Design the pinion for the motor of a small actuator. All distances are from the motor's mounting face. The plain shaft is 3 mm in diameter and ends at 15.5 mm. The pinion drives a glass-filled nylon wheel of 37 teeth, module 0.5, 20° pressure angle and profile shift −0.4, whose face runs from 8.1 to 15.3 mm. The centres are 12.25 mm apart, and the pinion must turn 3.08 times for each turn of the wheel.

Full load is 0.11 N m in either direction, and idle speed is 4,500 rpm. The teeth run in grease. Once the motor is in place, a guard with an 8 mm hole has to slip over the pinion. Quantity: 50,000 a year.

The ratio gives 37 / 3.08 = 12 teeth. At 20°, fewer than about 17 are undercut, so the profile is shifted by +0.4, which also matches the wheel's −0.4 at this centre distance. The tip circle is then 7.4 mm and passes the guard's hole.

Tooth force is 0.11 N m / 3 mm = 37 N. Over 7.2 mm of shared face that makes about 30 MPa, so C45 does without hardening. The blank is turned and reamed from bar, then hobbed.

Only 1.1 mm of steel lies between bore and tooth root, too little for a key or a cross pin. The bore is therefore 2.97 mm, a press fit on the shaft, with a 0.3 mm lead-in on the motor's side. The pinion is 8 mm long and covers the wheel's whole face.

The model, in build123d:

```python
"""Motor pinion. z runs toward the motor, whose mounting face is at z = 8.8."""

import math
from build123d import *

MOTOR_SHAFT_D = 3
STAGE_1 = (0.5, 12, 37)
SHIFT, BACKLASH, PRESSURE_ANGLE = 0.4, 0.05, 20  # pinions are shifted out, wheels in; each tooth is thinned by BACKLASH
WHEEL_BACK, WHEEL_FRONT = -6.5, 1.5  # the pinion's two ends; the front one faces the motor
PINION_BORE = MOTOR_SHAFT_D - 0.03  # a press fit


def polar(radius, degrees, about=(0, 0)):
    return about[0] + radius * math.cos(math.radians(degrees)), about[1] + radius * math.sin(math.radians(degrees))


def half_section(points, at=(0, 0)):
    """Half of a round section about the upright axis through at, as corners (r, z), or (r, z, fillet)."""
    with BuildSketch(Plane((*at, 0), x_dir=(1, 0, 0), z_dir=(0, -1, 0))) as half:
        with BuildLine():
            Polyline(*[point[:2] for point in points], close=True)
        make_face()
        for r, z, radius in (point for point in points if len(point) > 2):
            fillet(half.vertices().sort_by_distance((r, z))[0], radius)
    return half.sketch


def gear_outline(module, teeth, shift, z):
    """Involute spur teeth with round roots, the first tooth on +x."""
    angle = math.radians(PRESSURE_ANGLE)
    pitch = module * teeth / 2
    base, tip, root = pitch * math.cos(angle), pitch + module * (1 + shift), pitch - module * (1.25 - shift)
    start = max(base, root + 0.25 * module)

    def involute(r):
        roll = math.acos(min(base / r, 1))
        return math.tan(roll) - roll

    at_base = (module * (math.pi / 2 + 2 * shift * math.tan(angle)) - BACKLASH) / (2 * pitch) + involute(pitch)
    flank = [(r, math.degrees(at_base - involute(r))) for r in (start + (tip - start) * k for k in (0, 0.15, 0.4, 0.7, 1))]
    step = 360 / teeth
    with BuildSketch(Plane.XY.offset(z)) as outline:
        with BuildLine():
            for a in (k * step for k in range(teeth)):
                Spline(*[polar(r, a - half) for r, half in flank])
                ThreePointArc(polar(tip, a - flank[-1][1]), polar(tip, a), polar(tip, a + flank[-1][1]))
                Spline(*[polar(r, a + half) for r, half in flank[::-1]])
                ThreePointArc(polar(start, a + flank[0][1]), polar(root, a + step / 2), polar(start, a + step - flank[0][1]))
        make_face()
    return outline.sketch


def pinion_outline(stage, z):
    return gear_outline(stage[0], stage[1], SHIFT, z)


r = PINION_BORE / 2
with BuildPart() as pinion:
    extrude(pinion_outline(STAGE_1, WHEEL_BACK), WHEEL_FRONT - WHEEL_BACK)
    revolve(half_section([(0, WHEEL_BACK), (r, WHEEL_BACK), (r, WHEEL_FRONT - 0.3), (r + 0.3, WHEEL_FRONT), (0, WHEEL_FRONT)]), Axis.Z, mode=Mode.SUBTRACT)

result = pinion.part
```
